Behind the roller of a floor-scrubbing robot, a wiping blade must stop the water film so that suction can take it. It hangs in a downward T-slot 364 mm long, closed by plates at both ends: the mouth is 3.2 wide and 2 high, the room above it 5.6 wide and 9.5 high. The floor lies 11 below the mouth when the roller just touches it, and about 9 at work, when the roller has sunk 2 into its pile. A foam strip that fills 6.5 of the slot's height until the floor lifts the blade presses the blade down with 7 N at work, and it must be free to ride up over joints. It meets dirty water, detergent and some grease, and a cleaner slides it out sideways to wash it. Yearly need: 2,000.

The section never changes along its length, so I extrude it in NBR, which stands grease and detergent, and cut it to 363.4 mm. That leaves 0.3 mm to each end plate.

A head 5.2 mm wide and 3 mm high fills what the foam leaves of the slot. The stem is 2.8 mm thick. Both have 0.2 mm of play a side, so the blade can ride up and slide out by hand.

Seven newtons over 363 mm is only 0.02 N/mm, too little to bend a thick edge onto the floor. The stem therefore ends in a thinner lip, 1.7 mm thick at its tip, that trails backward at 45° and reaches 11 mm below the mouth with its front corner. At work the floor lies about 9 mm below the mouth, so it lifts the blade's head 2 mm off the slot's ledges and squeezes the foam to 4.5 mm. Only then does the foam press the lip on the floor, and not the head on the ledges.

The model, in FreeCAD:

```python
"""Squeegee blade."""

import FreeCAD as App
import Part
from FreeCAD import Vector

ROLLER_D = 70
ROLLER_Z = ROLLER_D / 2
HEAD_X = 182
BLADE_AT, BLADE_NECK, BLADE_HEAD = (47, -24), 2, 3  # the mouth of its T-slot
BLADE_BACK = BLADE_NECK + BLADE_HEAD

BLADE_X = HEAD_X - 0.3  # the end plates keep the blade in its slot


def blade_section():
    """A head, a stem and a lip that trails at 45 degrees."""
    low = -ROLLER_Z - BLADE_AT[1]
    points = [(-1.4, low + 5.4), (4, low), (5.2, low + 1.2), (1.4, low + 5.8), (1.4, BLADE_NECK), (2.6, BLADE_NECK), (2.6, BLADE_BACK), (-2.6, BLADE_BACK), (-2.6, BLADE_NECK), (-1.4, BLADE_NECK)]
    points.append(points[0])
    return Part.Face(Part.makePolygon([Vector(-BLADE_X, y, z) for y, z in points]))


blade = blade_section().extrude(Vector(2 * BLADE_X, 0, 0))

result = blade
Part.show(result)
```
